Under a robotic mower, the open cutting bay needs a rim that keeps toes away from the blades yet lets grass in.

- Datum: the ground below the front axle's middle; x left, y rearward, z up, in mm. Both sides are alike.
- It hangs under the tub's flat rim at z 63. The tub's outline there lies 1.3 inside the corners (79,58), (245,131), (237,308), (88,342).
- 3.5 mm screws go up into the tub at (122,90), (186,307), (30,70), (212,148).
- Two side guards are screwed through it at (231,180), (229,235), (227,288). Their posts, 8.2 across, press up at z 60.
- Blades sweep 102.7 round (99,208) and may run at any height from 23 to 72.
- Nothing may hang below z 45.
- Wet grass, small stones, hosing; 50,000 a year.

The guards' posts stop at z 60 and the tub starts at 63, so the flange is 3 mm thick and is clamped between them. It is moulded in glass-filled polypropylene, which takes up almost no water and shrugs off wet grass.

The outer wall hangs from the flange to z 52, half a millimetre inside the tub's wall. Along each slanting front edge stand eight comb teeth at a 14 mm pitch, 1.9 mm thick at the tip and reaching down to z 50. They leave gaps of about 12 mm, in which grass is straightened. One place in the row stays empty for a screw head, and the gap there is about 26 mm.

The rim does not keep toes away from the blades, and no rim within this brief can. The comb ends 50 mm above the ground, and a bare toe, about 25 mm high, slips under it and meets a low-set blade some 24 mm behind the wall's face; a comb carried down to z 45, the lowest that anything may hang, would still leave 20 mm over that toe. Nor can the rim reach further out, to jam a foot before its toes reach the blades: where these come nearest in front, the front wheel turns less than 10 mm ahead of the wall. The lead engineer has to choose between a guard outside the wheels, under whose edge a foot jams in time, which makes the mower larger, and smaller discs set closer together, which cut a narrower strip. The rim's mould is not ordered until that is settled and a foot probe has proved it at every blade height from 23 to 72. Raising the lift's lowest setting instead won't do: it takes away the low cuts, and even with the blades at z 55 a toe that has passed the comb at z 50 need lift only 5 mm to touch one.

At the sides the bay is wider than the blades' circle. A flat shelf closes that space up to a radius of 107 mm, which leaves 4.3 mm to a blade at its furthest reach. Everything draws straight down, so a two-plate mould that parts at the flat top is enough.

The part in FreeCAD (millimetres):

```python
"""Bay skirt. Black rim of the cutting bay; its combs straighten the grass, and a shelf on each side closes in on the blades' circle."""

import math
import FreeCAD as App
import Part
from FreeCAD import Vector

WALL = 3
FILLET = 1.5
SMALL, MEDIUM, LARGE = 2.9, 3.5, 4.2  # thread-forming screws
CLEAR = {SMALL: 3.3, MEDIUM: 4, LARGE: 4.8, 3: 3.4, 4: 4.5}
PLAN_Z, CHASSIS_DRAFT = 135, 1
PLAN = [(38, -100, 16), (79, 58, 18), (245, 131, 42), (237, 308, 6), (88, 342, 10), (83, 412, 30), (42, 530, 12)]
FLOOR_Z = 63
SKIRT_SCREWS, GUARD_SCREWS, SKIRT_Z = [(122, 90), (186, 307), (30, 70), (212, 148)], [(231, 180), (229, 235), (227, 288)], 52
SKIRT_SHELF, SKIRT_SHELF_R = [(186, 114), (226, 138), (230, 165), (224, 300), (186, 309)], 107
DISC_X = 99
DISC_Y = 208


def rise(degrees):
    return math.tan(math.radians(degrees))


def both(half):
    """A whole outline from its +x half, which is listed front to rear."""
    return [*half, *[(-x, *rest) for x, *rest in reversed(half)]]


def pairs(spots):
    """Each spot and its twin on the other side."""
    return [(side * x, *rest) for x, *rest in spots for side in (1, -1)]


def outline(corners, inset=0.0, z=0.0):
    """A closed wire through corners (x, y) or (x, y, radius), moved inward by inset."""
    points = [Vector(c[0], c[1], z) for c in corners]
    hand = math.copysign(1, sum(a.x * b.y - b.x * a.y for a, b in zip(points, points[1:] + points[:1])))
    bends = []
    for k, (point, corner) in enumerate(zip(points, corners)):
        come, go = (point - points[k - 1]).normalize(), (points[(k + 1) % len(points)] - point).normalize()
        turn = math.atan2(come.cross(go).z, come.dot(go)) * hand
        inward = Vector(0, 0, hand).cross(come + go).normalize()
        moved = point + inward * (inset / math.cos(turn / 2))
        r = max(corner[2] - math.copysign(1, turn) * inset, 0.3) if len(corner) > 2 and corner[2] else 0
        back = r * abs(math.tan(turn / 2))
        bends.append((moved - come * back, moved + inward * math.copysign(r / math.cos(turn / 2) - r, turn), moved + go * back))
    edges = []
    for (start, middle, end), following in zip(bends, bends[1:] + bends[:1]):
        if (end - start).Length > 1e-6:
            edges.append(Part.Arc(start, middle, end).toShape())
        edges.append(Part.LineSegment(end, following[0]).toShape())
    return Part.Wire(edges)


def prism(corners, z0, z1, inset=0.0, draft=1.0):
    """An outline drawn at z0 and extruded to z1; it narrows on the way by the draft, or widens if that is negative."""
    if not draft:
        return Part.Face(outline(corners, inset, z0)).extrude(Vector(0, 0, z1 - z0))
    return Part.makeLoft([outline(corners, inset, z0), outline(corners, inset + abs(z1 - z0) * rise(draft), z1)], True, True)


def drilled(x, y, top, bottom, d):
    return Part.makeCylinder(d / 2, top - bottom, Vector(x, y, bottom))


def rib(a, b, root, tip, thick=1.6, draft=0.7):
    """An upright rib from a to b, thick at its tip."""
    across = Vector(b.y - a.y, a.x - b.x, 0).normalize() * (thick / 2)
    corners = [(p.x + s * across.x, p.y + s * across.y) for p, s in ((a, 1), (b, 1), (b, -1), (a, -1))]
    return prism(corners, tip, root, draft=-draft)


def rounded(shape, radius):
    """A block or pocket with a radius round its top face."""
    top = max(shape.Faces, key=lambda face: face.CenterOfMass.z)
    return shape.makeFillet(radius, top.Edges)


def twins(*shapes):
    """Features of the left side, and their mirror images."""
    return [*shapes, *[shape.mirror(Vector(0, 0, 0), Vector(1, 0, 0)) for shape in shapes]]


def wall_at(z):
    """How far the chassis wall lies inside its plan at that height."""
    return (PLAN_Z - z) * rise(CHASSIS_DRAFT)


def bay_plan():
    return both([(x, y, r if x > 200 else 40) for x, y, r in PLAN[1:5]])


edge, plate = wall_at(FLOOR_Z) + 0.5, FLOOR_Z - WALL
start = Vector(*PLAN[1][:2])
way = (Vector(*PLAN[2][:2]) - start).normalize()
inward = Vector(-way.y, way.x, 0)
roots = [start + way * (36 + 14 * k) + inward * (edge + 1.5) for k in range(9)]
teeth = [rib(p, p + inward * 12, plate + 1, SKIRT_Z - 2, 1.9) for p in roots if (p + inward * 9 - Vector(*SKIRT_SCREWS[0])).Length > 7]
shelf = prism(SKIRT_SHELF, plate, FLOOR_Z, draft=0).cut(drilled(DISC_X, DISC_Y, FLOOR_Z + 1, plate - 1, 2 * SKIRT_SHELF_R))

skirt = prism(bay_plan(), FLOOR_Z, SKIRT_Z, edge, 3)
skirt = skirt.cut([rounded(prism(bay_plan(), plate, SKIRT_Z, edge + 3.1, -1), FILLET), prism(bay_plan(), FLOOR_Z + 1, SKIRT_Z, edge + 17, 0)])
skirt = skirt.fuse(twins(*teeth, shelf)).removeSplitter()
skirt = skirt.cut([drilled(x, y, FLOOR_Z + 1, plate - 1, CLEAR[MEDIUM]) for x, y in pairs(SKIRT_SCREWS + GUARD_SCREWS)])

result = skirt
Part.show(result)
```
